A gearbox shaft turns steadily at 5 rpm and must swing a rocker to and fro through 45 degrees. Design the crank between them. The rocker's pin is 50 mm from its pivot, the link is 52 mm between eyes, and the pivots are 69.6 mm apart.

Use the gearbox's top face as datum. The shaft ends level with it: 8 mm round, two flats 5.5 mm apart, M3 thread in the end. The gearbox has a bearing bore round the shaft, 12.15 mm at 5 mm below the face and 12.25 mm at the face. There is no other upper bearing, so the crank must run in it. The link's eye is 6.3 mm in bore and 3.5 mm thick, with its underside 5.5 mm up. Ribs hang 13.5 mm above the face.

The link pulls with 22 N at most. Gearbox and link are nylon (PA6). Greased pivots; 1,000 a year.

The swing sets the throw: 50 × sin 22.5° = 19.1 mm. With the given pivot distance, the rocker's two ends of travel then lie 45 degrees apart.

One acetal moulding serves as arm, journal and pin, since acetal slides well on other plastics. The hub reaches 7 mm below the face. It is 11.8 mm at its tip and widens at 0.55 degrees a side, like the bore round it, so the running gap stays near 0.3 mm along the bearing. Inside, two flats with 0.12 mm of play take the torque. The head of the M3 screw sinks 2.8 mm into the arm, clear of the link.

The arm is 3 mm thick and 13 mm wide, and starts 2 mm above the gearbox. A low 9 mm shoulder carries the link. The 6 mm pin stands 0.25 mm above the eye, so a washer-head screw in its cored end retains the link without clamping it. At 22 N the pin's bending stress is under 3 MPa.

The part in CadQuery (millimetres):

```python
"""Crank. Its hub is the output shaft's upper journal. The gearbox's top face lies at z = 43.5, the shaft's axis at x = y = 0"""

import math
import cadquery as cq

SWEEP = 45
PILOT = 2.3
FIT_DRAFT = 0.55  # of faces that fit
ROCKER = 50
LINK_Z = 49
LINK_T = 3.5
LINK_PLAY = 0.25
PIN_D = 6
ARM_Z, ARM_TOP, ARM_W = 45.5, LINK_Z - 0.5, 13
CRANK = ROCKER * math.sin(math.radians(SWEEP / 2))
SHAFT_D = 8
SHAFT_FLATS = 5.5
SHAFT_TOP = 43.5
CRANK_Z = 36.5
CRANK_SEAT = ARM_TOP - 2.8
CRANK_HUB_D = 12


def peg(d, root, tip, draft=0):
    """A round between two heights, d across at its tip and drafted from its root."""
    root_r = d / 2 + abs(tip - root) * math.tan(math.radians(draft))
    return (
        cq.Workplane("XZ")
        .polyline([(0, root), (root_r, root), (d / 2, tip), (0, tip)])
        .close()
        .revolve(360, (0, 0, 0), (0, 1, 0))
    )


def pilot(mouth, end):
    """A cored hole for an ST2.9 screw."""
    return peg(PILOT - 2 * abs(end - mouth) * math.tan(math.radians(FIT_DRAFT)), mouth, end, FIT_DRAFT)


def two_flats(d, flats, play=0):
    return cq.Sketch().circle((d + play) / 2).rect(2 * d, flats + play, mode="i")


def link_pin(arm):
    """A headed screw keeps the link's eye on this pin."""
    end = LINK_Z + LINK_T + LINK_PLAY
    return (
        arm.union(peg(9, ARM_TOP, LINK_Z).translate((CRANK, 0, 0)))
        .union(peg(PIN_D, ARM_TOP, end, FIT_DRAFT).translate((CRANK, 0, 0)))
        .cut(pilot(end, ARM_Z).translate((CRANK, 0, 0)))
    )


shaft_socket = (
    cq.Workplane("XY", origin=(0, 0, CRANK_Z))
    .placeSketch(two_flats(SHAFT_D, SHAFT_FLATS, 0.12))
    .extrude(SHAFT_TOP - CRANK_Z)
)

crank = (
    cq.Workplane("XY", origin=(0, 0, ARM_Z))
    .center(CRANK / 2, 0)
    .slot2D(CRANK + ARM_W, ARM_W)
    .extrude(ARM_TOP - ARM_Z)
    .union(peg(CRANK_HUB_D - 0.2, ARM_Z, CRANK_Z, FIT_DRAFT))
    .cut(shaft_socket)
)
crank = (
    crank.edges(cq.selectors.BoxSelector((-5, -5, CRANK_Z - 0.1), (5, 5, CRANK_Z + 0.1), boundingbox=True))
    .chamfer(0.3)
    .cut(peg(3.4, SHAFT_TOP, ARM_TOP))
    .cut(peg(6.4, ARM_TOP, CRANK_SEAT))
)
crank = link_pin(crank)

result = crank
```
